A robot's mast stands on two posts, and this part carries them between the front casters. The mast's foot is also screwed to the chassis's top plate, 52 behind the posts. Measure from the chassis's front wall, its centreline and the floor plate's top; the part is welded to wall and plate.

The posts take M8 studs 60 to each side, 54 ahead. Their seats lie 69.5 up and must be in one level plane, or the mast, whose head ends 1.2 m above them, leans. A push on the mast's head loads each post with 950 N, up or down.

At 70 up it also carries a scanner bracket (M4, 36 to each side, 117 ahead) and a cable distributor (M4, 37.5 to each side, 23 ahead). A bumper lead comes along the floor from the front and rises between the posts.

The casters' moving pads begin 78 from the centreline. Their wheels swing underneath, up to 52 high. The floor plate ends 169 ahead. We build 100 a year.

The load sits between the wall and the nose, so I support it at both ends: a top welded to the wall, and a leg folded down 157 ahead. It is one laser-cut S235 blank with a single bend. The width is 150, which leaves 3 to each caster pad.

Thickness follows from the posts. Their 1.9 kN, 54 from one support and about 99 from the other, bends the top with 66 N m. At that line the cable opening and stud holes leave about 95 mm of width. With 8 mm plate, milled to 7.5, the stress is about 75 MPa. A 5 mm plate milled to 4.5 would see over 200, too near yield.

A strip 32 wide is milled 0.5 deep across both seats after welding, because a bent and welded top isn't flat enough for the mast. Two tabs locate the leg in the floor plate. The lead passes a 40 × 24 arch in the leg and a 40 × 30 opening in the top.

The part in CadQuery (millimetres):

```python
"""Front bridge."""

import cadquery as cq

GROUND = 25
SIDES = (1, -1)  # left, right; or tail, nose
FLOOR_T = 8
FLOOR_Z = GROUND + FLOOR_T
WEB_T = 5
BULKHEAD_TABS = (-45, 45)
TAB_W = 30
TAB_H = 6
BULKHEAD_Y = 204
BRIDGE_Y = BULKHEAD_Y + WEB_T
BRIDGE_T = 8
BRIDGE_R = 12
MAST_SEAT = (32, 0.5)
FRONT_BRIDGE, BRIDGE_WAY_Y, BRIDGE_WAY, BRIDGE_ARCH = (150, 157), -272, (40, 30, 10), (40, 24, 8)  # width, length; cable ways through its top and its leg
CASTER_H = 95
BRIDGE_Z = CASTER_H + BRIDGE_T
MAST_POST = (60, -263)
SCANNER_Y = 330
STAND_SCREWS = 72
STAND_FOOT = 4
JUNCTION_AT = (0, -232)
JUNCTION_HOLES = (75, 0)


def grid(dx, dy, x=0, y=0):
    """The corners of a rectangle about (x, y); two points if a side is 0."""
    return sorted({(x + i * dx / 2, y + j * dy / 2) for i in SIDES for j in SIDES}, reverse=True)


MAST_POSTS = grid(2 * MAST_POST[0], 0, 0, MAST_POST[1])


def front_bridge_blank():
    """It carries the mast and the scanner between the front casters, and its leg is tabbed into the floor plate's nose."""
    (w, reach), h, t, r = FRONT_BRIDGE, BRIDGE_Z - FLOOR_Z, BRIDGE_T, BRIDGE_R
    body = (
        cq.Workplane("YZ")
        .moveTo(0, h)
        .lineTo(r + t - reach, h)
        .tangentArcPoint((-reach, h - r - t), relative=False)
        .lineTo(-reach, 0)
        .lineTo(t - reach, 0)
        .lineTo(t - reach, h - t - r)
        .tangentArcPoint((t - reach + r, h - t), relative=False)
        .lineTo(0, h - t)
        .close()
        .extrude(w / 2, both=True)
    )
    tabs = (
        cq.Workplane("XY")
        .pushPoints([(x, t / 2 - reach) for x in BULKHEAD_TABS])
        .rect(TAB_W, t)
        .extrude(-TAB_H)
    )

    way_w, way_l, way_r = BRIDGE_WAY
    way = (
        cq.Workplane("XY")
        .box(way_w, way_l, t)
        .edges("|Z")
        .fillet(way_r)
        .translate((0, BRIDGE_WAY_Y + BRIDGE_Y, h - t / 2))
    )
    arch_w, arch_h, arch_r = BRIDGE_ARCH
    arch = (
        cq.Workplane("XY")
        .box(arch_w, t, 2 * arch_h)
        .edges("|Y")
        .fillet(arch_r)
        .translate((0, t / 2 - reach, 0))
    )

    # the robot's plan, at the height of the bridge's top
    top = cq.Workplane("XY", origin=(0, BRIDGE_Y, h))
    screws = grid(*JUNCTION_HOLES, *JUNCTION_AT) + grid(STAND_SCREWS, 0, 0, STAND_FOOT - SCANNER_Y)
    return (
        body.union(tabs)
        .cut(way)
        .cut(arch)
        .cut(top.pushPoints(MAST_POSTS).circle(8 / 2).extrude(-t))
        .cut(top.pushPoints(screws).circle(4 / 2).extrude(-t))
    )


def make_front_bridge():
    length, depth = MAST_SEAT
    seat = (
        cq.Workplane("XY", origin=(0, MAST_POST[1] + BRIDGE_Y, BRIDGE_Z - FLOOR_Z))
        .rect(FRONT_BRIDGE[0], length)
        .extrude(-depth)
    )
    return front_bridge_blank().cut(seat)


result = make_front_bridge()
```
